Each lamp of a tunnel robot has a circuit board of LEDs that must shed its heat into an aluminium body without touching it electrically. This part goes between them.

Requirements, measured from the middle of the lamp's square pocket:
- Pocket: 34 mm square, flat floor, corner radius 3.5.
- Board: 33 mm square, with bare copper at 28 V on its underside.
- Four M2 screws at 12.5 mm each way pass through the board into the floor and press the stack together.
- Leads rise at one side from a well that spans 10 to 17 mm across and -3.5 to 7.5 mm along. The board is notched there, from 12.5 mm outward and 9 mm long.
- Heat: 7 W, with no more than 3 K lost across this part.
- Copper can reach 100 C.
- 40 a year.

Insulation and heat flow pull against each other, so the sheet should be as thin as it can be without being pierced. I choose 0.5 mm glass-reinforced, heat-conducting silicone: the glass keeps copper edges from cutting through under screw pressure.

At 1.5 W/m K and about 920 mm² of copper in contact the resistance is 0.0005 / (1.5 x 0.00092) = 0.36 K/W. That is 2.5 K at 7 W, under the 3 K allowed, if the heat spreads evenly over the copper.

The outline is 33.6 mm square, 0.3 mm beyond the board's four outer edges. It still drops into the pocket with 0.2 mm to spare all round. A 4 x 9 mm notch lets the leads up, and four 2.2 mm holes fit closely round the screws. The sheet is cut on the laser, which needs no die for 40 pieces.

The sheet alone does not insulate the board. The metal screws join the body and can touch copper at the edges of the board's holes, and at the two ends of the notch the sheet is only flush with the board. So I ask the board's designer to draw the copper on its underside back 0.5 mm from the board's edges, its notch and its four screw holes; the insulation depends on it. With the parts centred, the sheet then reaches at least 0.5 mm beyond the copper everywhere. Copper right up to the edges would have about 1,000 mm² of contact and lose 2.3 K, so the margin costs 0.2 K.

CAD program (FreeCAD, mm):

```python
"""Thermal pad."""

import FreeCAD as App
import Part
from FreeCAD import Vector


def corners(x, y):
    return [(-x, -y), (x, -y), (x, y), (-x, y)]


LAMP_ROOM_R = 3.5
LED_SCREWS = corners(12.5, 12.5)
THERMAL_PAD_W, THERMAL_PAD_T, LED_HOLE = 33.6, 0.5, 2.2  # glass-reinforced, 1.5 W/m K, 4 kV: it parts the board's copper from the body
LED_NOTCH = (4, 9)
LAMP_LEAD_Y = 2


def rounded_plate(x, y, w, h, t, r):
    """A plate centred on (x, y), its upright edges rounded."""
    plate = Part.makeBox(w, h, t, Vector(x - w / 2, y - h / 2, 0))
    return plate.makeFillet(r, [e for e in plate.Edges if e.BoundBox.ZLength > t / 2])


def through_holes(points, d):
    return [Part.makeCylinder(d / 2, 200, Vector(x, y, -100)) for x, y in points]


pad = rounded_plate(0, 0, THERMAL_PAD_W, THERMAL_PAD_W, THERMAL_PAD_T, LAMP_ROOM_R)
notch = rounded_plate(THERMAL_PAD_W / 2, LAMP_LEAD_Y, 2 * LED_NOTCH[0], LED_NOTCH[1], THERMAL_PAD_T, 1.5)
pad = pad.cut(notch)
for hole in through_holes(LED_SCREWS, LED_HOLE):
    pad = pad.cut(hole)

result = pad.removeSplitter()
Part.show(result)
```
